- Supports both runs of a narrow rubber track between its two wheels, on the swinging flipper of a stair-climbing robot.
- Datum: the large wheel's axis, x toward the tip.
- The track's inner face runs round 75.5 mm radius at x = 0 and 35.4 mm at x = 270. Its teeth stand 2.5 mm inward.
- The tip wheel, 32.9 mm in radius, moves in to x = 258 when the track is fitted.
- A flat metal arm lies alongside, with M4 threads on the centreline at x = 100, 155 and 205.
- The track's guide rib passes 11 mm from the arm's face.
- Load: a stair edge may press 270 N on one run at any point.
- Mud, water, -10 to +40 °C.
- 120 a year.

The track slides here, wet and dirty, so I choose polyethylene: slippery, waterproof and easy to rout from 8 mm sheet. That thickness leaves 3 mm to the guide rib.

The edges follow the track's taper, 0.3 mm inside the tooth tips. The skid therefore touches only when something presses the run in, and adds no drag otherwise. Both ends are hollowed to stay 4 mm from the wheels, at the tip with the wheel in its fitting position.

Two windows save weight. They leave 10 mm rims and a 14 mm strut at the middle screw. On the longer window, 41 mm, 270 N in the middle gives 270 × 41 / 8 = 1380 N·mm, or about 10 MPa in a rim of 10 × 8 mm; HDPE yields at roughly 25. The three holes are 4.5 mm. The shape is symmetrical, so one piece serves both sides.

The model, in build123d:

```python
"""Flipper skid. Carries the flipper belt's two runs between its pulleys."""

import math
from itertools import pairwise
from build123d import *

FLIPPER_L = 270
PULLEY_R = 75.5
BELT_TOOTH = (5.3, 3.5, 2.5)
TIP_BELT_R = 35.4
TIP_R = TIP_BELT_R - BELT_TOOTH[2]
SKID_T = 8
SKID_CLEAR = 0.3
SKID_EDGE = PULLEY_R - BELT_TOOTH[2] - SKID_CLEAR
TIP_SLACKEN = 12
ARM_SCREWS = (100, 155, 205)
CLEAR = {3: 3.4, 4: 4.5, 5: 5.5, 6: 6.6}


def polar(radius, angle, about=(0, 0)):
    return (about[0] + radius * math.cos(math.radians(angle)), about[1] + radius * math.sin(math.radians(angle)))


def wrap(circles, grow=0):
    """The outline of a band drawn round circles (x, y, radius), which are listed anticlockwise."""
    rounds = [(x, y, r + grow) for x, y, r in circles]
    pairs = list(zip(rounds, rounds[1:] + rounds[:1]))
    leave = [math.degrees(math.atan2(b[1] - a[1], b[0] - a[0]) - math.acos((a[2] - b[2]) / math.dist(a[:2], b[:2]))) for a, b in pairs]
    with BuildSketch() as sketch:
        with BuildLine():
            for k, (a, b) in enumerate(pairs):
                sweep = (leave[k] - leave[k - 1]) % 360
                ThreePointArc(*(polar(a[2], leave[k] - sweep * f, a) for f in (1, 0.5, 0)))
                Line(polar(a[2], leave[k], a), polar(b[2], leave[k], b))
        make_face()
    return sketch.sketch


def corners(builder):
    """The vertices at which a sketch's outline has a kink."""
    sketch = builder.sketch_local

    def heading(edge, at):
        return edge.tangent_at(0 if (edge.position_at(0) - at).length < 1e-4 else 1)

    found = []
    for vertex in sketch.vertices():
        at = Vector(vertex)
        meeting = [e for e in sketch.edges() if min((e.position_at(t) - at).length for t in (0, 1)) < 1e-4]
        if len(meeting) == 2 and heading(meeting[0], at).cross(heading(meeting[1], at)).length > 0.02:
            found.append(vertex)
    return found


def span(xs, ys, radius=0, mode=Mode.ADD):
    """A rectangle between two x and two y."""
    with Locations((sum(xs) / 2, sum(ys) / 2)):
        size = abs(xs[1] - xs[0]), abs(ys[1] - ys[0])
        return RectangleRounded(*size, radius, mode=mode) if radius else Rectangle(*size, mode=mode)


def discs(points, diameter, mode=Mode.SUBTRACT):
    with Locations(*points):
        Circle(diameter / 2, mode=mode)


loop, inset = [(0, 0, PULLEY_R), (FLIPPER_L, 0, TIP_BELT_R)], SKID_EDGE - PULLEY_R
with BuildPart() as part:
    with BuildSketch() as outline:
        add(wrap(loop, inset))
        span((60, FLIPPER_L - TIP_SLACKEN - 24), (-PULLEY_R, PULLEY_R), mode=Mode.INTERSECT)
        Circle(PULLEY_R + 4, mode=Mode.SUBTRACT)
        discs([(FLIPPER_L - TIP_SLACKEN, 0)], 2 * TIP_R + 8)
        fillet(corners(outline), 2)
        for a, b in pairwise(ARM_SCREWS):
            with BuildSketch(mode=Mode.SUBTRACT) as window:
                add(wrap(loop, inset - 10))
                span((a + 7, b - 7), (-PULLEY_R, PULLEY_R), mode=Mode.INTERSECT)
                fillet(window.vertices(), 8)
        discs([(x, 0) for x in ARM_SCREWS], CLEAR[4])
    extrude(amount=SKID_T)

result = part.part
```
